The work table of a screwdriving machine slides over a fixed sheet cover. Two spacers per table, one on each side of the cover, carry it on the saddle that runs underneath.

- Saddle's top: 15 mm above the deck. Table's underside: 32.5 mm above it.
- Two M5 screws pass from the table into the saddle on each side, 55 mm from the axis's middle and 30 mm before and behind the table's centre.
- The cover's side stands 44 mm from the axis's middle and must never be touched. The saddle's seat ends at 60 mm.
- Load: an 80 N fixture at the table's centre, and 83 N of push up to 90 mm to the side and 100 mm to the front or rear.
- The table must lie parallel to the deck.
- Two tables per machine, 1,200 spacers a year.

Height is what matters here. The push at the table's side loads one spacer with 83 × (90 + 55) / 110 = 109 N, plus 40 N of fixture. On about 850 mm² of contact that is 0.18 MPa on average. A push 100 mm before the centre adds 109 × 100 / (10 × 90² / 6) = 0.8 MPa at the spacer's end, so strength decides nothing.

Each riser is a plain bar of 6061-T6, milled and faced to 17.47 mm, then tumbled and anodised. A difference of 0.1 mm between two risers would tilt the table by 0.1 mm in 110 mm.

I chose one bar per side instead of two posts. At 90 mm long it supports the table 15 mm beyond each screw, which helps when the bit presses near the front or rear edge. It is 10 mm wide: this keeps 6 mm from the cover, ends flush with the saddle's seat and leaves 2.2 mm of wall beside the 5.5 mm holes.

CAD program (CadQuery, mm):

```python
"""Table riser. Origin: the middle of its underside, on the saddle, 15 above the deck and 55 from the axis's middle; y runs along the axis."""

import cadquery as cq

MID_PLATE = 9.53
CLEARANCE = {3: 3.4, 4: 4.5, 5: 5.5, 6: 6.6, 8: 9}
TABLE_Z = 42
TABLE_UNDER = TABLE_Z - MID_PLATE
SADDLE_Z = 15
RISER_T = 10
RISER_L = 90

riser = (
    cq.Workplane("XY")
    .box(RISER_T, RISER_L, TABLE_UNDER - SADDLE_Z, centered=(True, True, False))
    .edges("|Z")
    .fillet(1)
)

# The clearance holes of the table screws
riser = riser.cut(
    cq.Workplane("XY")
    .pushPoints([(0, -30), (0, 30)])
    .circle(CLEARANCE[5] / 2)
    .extrude(TABLE_UNDER - SADDLE_Z)
)

result = riser
```
